The first reduction in a trailer jack's drive is 11.5 to 1, from a motor shaft with 8 teeth. Please design the large wheel; we need 20,000 a year.

Datum: its upper face. The motor's teeth are module 0.7, 20°, shifted by +0.55, on an axis 35 mm away, and reach from just above the datum to 12 mm below it. The wheel sits on a shaft seat, 12.02 mm in diameter and 10 mm long, against a shoulder at the datum. A 3 mm Woodruff key stands out to 7.2 mm from the axis. A larger gear turns 1.2 mm above the datum, and a bushing lies 10.3 mm below.

When the motor stalls, the wheel passes 14 N m to the shaft. It is greased and enclosed.

Eight times 11.5 gives 92 teeth. They are shifted by -0.55 to suit the motor's shaft at 35 mm, which makes the wheel 65 mm across.

Cutting 92 fine teeth on every wheel is slow, so it is pressed and sintered in steel, then hardened, with the bore ground afterwards. Pressing wants one axis and few levels. The upper face is flat, which also suits the gear just above it. A recess in the lower face leaves a 3 mm web between a 24 mm hub and a rim about 2.4 mm thick under the teeth.

The teeth are 9 mm wide and the hub 10 mm long, 0.3 mm clear of the bushing. The 12 mm bore is 0.02 mm under the seat. I estimate that this fit alone holds 23 N m, against 14; the key backs it up. Its slot reaches 7.7 mm from the axis, so the key never wedges the hub apart.

The part in CadQuery (millimetres):

```python
"""Spur gear. Origin on its flat upper face."""

from math import acos, cos, degrees, pi, radians, sin, tan
import cadquery as cq


def polar(r, angle):
    return (r * cos(radians(angle)), r * sin(radians(angle)))


BACKLASH = 0.05
SPUR_M = 0.7
SPUR_Z = 92
MOTOR_SHIFT = 0.55
SPUR_L = 10
SPUR_W = 9
SPUR_WEB = 3
SPUR_RIM_D = 57
SPUR_HUB_D = 24
SPUR_BORE = 12
GEAR_KEY = 3
GEAR_KEY_H = 3.7
KEY_SEAT = 2.5


def gear(module, teeth, shift, addendum=1):
    """Involute teeth of 20 degrees, the first on +x."""
    pitch_r, alpha = module * teeth / 2, radians(20)
    base, root, tip = pitch_r * cos(alpha), pitch_r + module * (shift - 1.25), pitch_r + module * (shift + addendum)
    thick = module * (pi / 2 + 2 * shift * tan(alpha)) - BACKLASH
    half = lambda r: degrees(thick / 2 / pitch_r + tan(alpha) - alpha - tan(acos(base / r)) + acos(base / r))
    foot = max(base + 0.01, root + 0.25 * module)
    radii, step = [foot + (tip - foot) * k / 4 for k in range(5)], 360 / teeth
    face = cq.Workplane("XY").moveTo(*polar(foot, -half(foot)))
    for a in (k * step for k in range(teeth)):
        face = (
            face.spline([polar(r, a - half(r)) for r in radii[1:]], includeCurrent=True)
            .threePointArc(polar(tip, a), polar(tip, a + half(tip)))
            .spline([polar(r, a + half(r)) for r in radii[-2::-1]], includeCurrent=True)
            .threePointArc(polar(root, a + step / 2), polar(foot, a + step - half(foot)))
        )
    return face.close()


web = cq.Workplane("XY", origin=(0, 0, -SPUR_WEB))
recess = web.circle(SPUR_RIM_D / 2).extrude(SPUR_WEB - SPUR_W)
hub = web.circle(SPUR_HUB_D / 2).extrude(SPUR_WEB - SPUR_L)

bore = cq.Workplane("XY").circle(SPUR_BORE / 2).extrude(-SPUR_L)
keyway = (
    cq.Workplane("XY")
    .rect(SPUR_BORE / 2 + GEAR_KEY_H - KEY_SEAT + 0.5, GEAR_KEY + 0.02, centered=(False, True))
    .extrude(-SPUR_L)
    .edges("|Z")
    .fillet(0.5)
)

result = (
    gear(SPUR_M, SPUR_Z, -MOTOR_SHIFT)
    .extrude(-SPUR_W)
    .cut(recess)
    .union(hub)
    .cut(bore)
    .cut(keyway)
)
```
